This is the striking bar of a combat robot. It turns at 600 rpm about an upright axis, above a round body, and must hit opponents close to the floor.

Measure down from the bar's top edge. The body, 530 mm across, starts at 34; the floor is at 271. The shaft's head has a slot for 10 mm plate, 36 deep between cheeks up to 22 wide, with 8 mm cross screws on the axis at 9.5 and 24.5.

Each end carries two cross blades, centred at 136 and 210, and four spikes at 105, 167, 179 and 241. All are held by M5 countersunk screws from the trailing face. Keep the bar itself within 850 mm across.

It must take 800 N square on the lowest spike, or 900 N upward at a tip. We build one a year.

The strikers have to hang beside the body, so the bar gets a leg at each end. The whole shape is laser cut from one 10 mm plate of 450 HB wear steel, then drilled and reamed. A weld at the knee would soften it.

The level part spans 590 mm and is 19 mm deep. The legs lean out 22 degrees, which clears the body's rim by 23 mm and puts the lowest spike at 382 mm radius, where it moves at 24 m/s. They end 20 mm above the floor.

A 22 mm wide tang reaches 12.5 mm below the level part to take the second screw; on one screw the bar would tip.

The 900 N lift gives about 560 MPa beside the head. The 800 N blow gives 940 MPa in bending and 400 in torsion, together about 1,170 against a yield near 1,200. That is the bar's limit. The inner knee is rounded to 16 mm.

The model, in build123d:

```python
"""Bar. One plate: level part, legs and the tang that stands in the shaft's head. It lies in x, y with its top edge on y = 0."""

import math
from build123d import *

CLEAR = {3: 3.4, 4: 4.5, 5: 5.5, 6: 6.6, 8: 9}
BAR_W = 19
BAR_T = 10
BAR_SPAN = 590
LEG_LEAN, LEG_DROP, KNEE_R, ELBOW_R = 22, 251, 16, 4
CROSS_DROPS = (136, 210)
SPIKE_OFF = 31
SPIKE_DROPS = tuple(drop + side * SPIKE_OFF for drop in CROSS_DROPS for side in (-1, 1))
TANG_H, TANG_R = 12.5, 3
PIN_D = 8
PIN_PITCH = 15
PIN_DROPS = (BAR_W / 2, BAR_W / 2 + PIN_PITCH)
CHEEK_W = 22
UP = (0, 0, 1)


def tan(degrees):
    return math.tan(math.radians(degrees))


def cos(degrees):
    return math.cos(math.radians(degrees))


def at(point, way=UP):
    """A place whose z points that way."""
    return Location(Plane(origin=point, z_dir=way))


def leg_middle(drop):
    """The middle of a leg, so far under the bar's top edge."""
    return BAR_SPAN / 2 + drop * tan(LEG_LEAN) - BAR_W / 2 / cos(LEG_LEAN)


BAR_HOLES = [((side * leg_middle(drop), -drop, side * BAR_T / 2), (0, 0, side)) for side in (1, -1) for drop in SPIKE_DROPS + CROSS_DROPS]
SUNK = {5: 11.2}

wide = BAR_W / cos(LEG_LEAN)
half = [(leg_middle(drop) + side * wide / 2, -drop) for drop, side in ((0, 1), (LEG_DROP, 1), (LEG_DROP, -1), (BAR_W, -1))]
with BuildPart() as bar:
    with BuildSketch() as outline:
        Polygon(*[(-x, y) for x, y in half], *half[::-1], align=None)
        fillet(outline.vertices().group_by(Axis.Y)[-1], ELBOW_R)
        fillet(outline.vertices().group_by(Axis.Y)[1], KNEE_R)
        Rectangle(CHEEK_W, BAR_W + TANG_H, align=(Align.CENTER, Align.MAX))
        fillet(outline.vertices().filter_by(lambda v: abs(v.X) < CHEEK_W and v.Y < -1), TANG_R)
    extrude(amount=BAR_T / 2, both=True)
    with Locations(*[(0, -drop) for drop in PIN_DROPS]):
        Hole(PIN_D / 2)
    with Locations(*[at(point, way) for point, way in BAR_HOLES]):
        CounterSinkHole(CLEAR[5] / 2, SUNK[5] / 2, counter_sink_angle=90)

result = bar.part
```
